Hoses and cables on a truck are held in nylon blocks, each pulled down by two M6 cap screws with 10 mm heads, tightened to about 3 kN each. The nylon creeps under such heads, so something has to spread their force. The block's top is 20 x 74 mm with 4 mm corners, and its two 6.6 mm holes lie on the long middle line, 7 mm from each end. It works indoors with some oil about, and 400 are needed a year.

Directly under a 10 mm head with a 6.6 mm hole there are only 44 mm² of nylon, so 3 kN would press with 68 MPa, too much for it. A steel plate over the whole top offers about 1400 mm², an average of 4 MPa for both screws.

I copy the block's outline, 20 x 74 mm with 4 mm corners, so that nothing sticks out to chafe a hose. The two 6.6 mm holes are 60 mm apart. With 3 mm of thickness the plate is stiff enough to carry the force away from the heads, and adds little to the screws' length.

It is laser-cut from S235 sheet, flat, with no bend, and powder-coated against rust.

The model, in CadQuery:

```python
"""Clamp plate. It spreads the screws' force over the plastic.

Y counts from the truck's middle, so the plate's ends lie at 32 and 106; Z = 0 is half its thickness."""

import cadquery as cq

CLAMP_SCREWS = (39, 99)

CLAMP_PLATE_T = 3
y0, y1 = CLAMP_SCREWS[0] - 7, CLAMP_SCREWS[1] + 7

result = (
    cq.Workplane("XY", origin=(0, (y0 + y1) / 2, 0))
    .box(20, y1 - y0, CLAMP_PLATE_T)
    .edges("|Z")
    .fillet(4)
    .cut(
        cq.Workplane("XY")
        .pushPoints([(0, y) for y in CLAMP_SCREWS])
        .circle(6.6 / 2)
        .extrude(CLAMP_PLATE_T, both=True)
    )
)
```
